A polyurethane plug, 7.2 mm across and 14 mm long, with ribs to 8 mm, cushions the end stop of a pneumatic slide. It needs a holder that leaves 1.8 mm of it standing out and then stops the striking stud, whose flat steel nose is 8.7 mm across, if a blow is too hard. The holder goes into a blind 10 mm bore in aluminium with a flat floor and a 3 mm hole through its centre. Worn plugs are pushed out through that hole with a 2 mm pin. Design for 1,137 N at each stroke, in dry indoor air, and for 4,000 pieces a year.

This is a cup with two jobs: it spreads the plug's load on soft aluminium, and its rim is the metal stop. The length follows from the plug: a 1.5 mm floor, plus 14 mm, less the 1.8 mm that stands out, makes 13.7 mm.

The outside is 10.02 mm, for a light press fit. The fit only keeps the cup in place, because it is pressed home onto the bore's floor. There 1,137 N on 63 mm² gives 18 MPa. The 7.8 mm bore grips the plug's ribs and leaves the rest of it room to bulge. A 2.5 mm hole in the floor passes the pin.

The rim meets a steel stud in overloads, so the cup is turned from 420 stainless, hardened to 50 HRC, and then ground centreless to its fit. A bevel keeps the rim's outer edge from chipping.

CAD program (OpenSCAD, mm):

```openscad
// Buffer cup. Its origin lies on the rim.

$fn = 96;
eps = 0.01;

EDGE = 0.3;  // broken edges and lead-ins
LEAD_ANGLE = 20;  // of the lead-in for the press fit, to the cup's axis
BUFFER_HEIGHT = 2.6;
BUFFER_L = 14;
// its rim is the metal stop behind the buffer, for overloads only
CUP_D = 10;
CUP_T = 0.8;
CUP_BEVEL = 0.5;
CUP_BORE = 7.8;
// it is pressed home onto the flat floor of its seat
CUP_FLOOR = 1.5;
CUP_TIGHT = 0.02;
BUFFER_TRAVEL = BUFFER_HEIGHT - CUP_T;
CUP_L = CUP_FLOOR + BUFFER_L - BUFFER_TRAVEL;
CUP_HOLE_D = 2.5;

// Of a cone between two diameters, at that angle to its axis.
function cone_length(wide, narrow, angle = LEAD_ANGLE) = (wide - narrow) / 2 / tan(angle);

// Revolves (diameter, z) corners about Z.
module turned(profile) {
    rotate_extrude()
        polygon([for (p = profile) [p[0] / 2, p[1]]]);
}

d = CUP_D + CUP_TIGHT;

difference() {
    turned([
        [0, -CUP_L],
        [d - 2 * EDGE, -CUP_L],
        [d, cone_length(d, d - 2 * EDGE) - CUP_L],
        [d, -CUP_BEVEL],
        [d - 2 * CUP_BEVEL, 0],
        [0, 0]
    ]);
    translate([0, 0, CUP_FLOOR - CUP_L])
        cylinder(d = CUP_BORE, h = CUP_L - CUP_FLOOR + eps);
    translate([0, 0, -CUP_L - eps])
        cylinder(d = CUP_HOLE_D, h = CUP_L + 2 * eps);
}
```
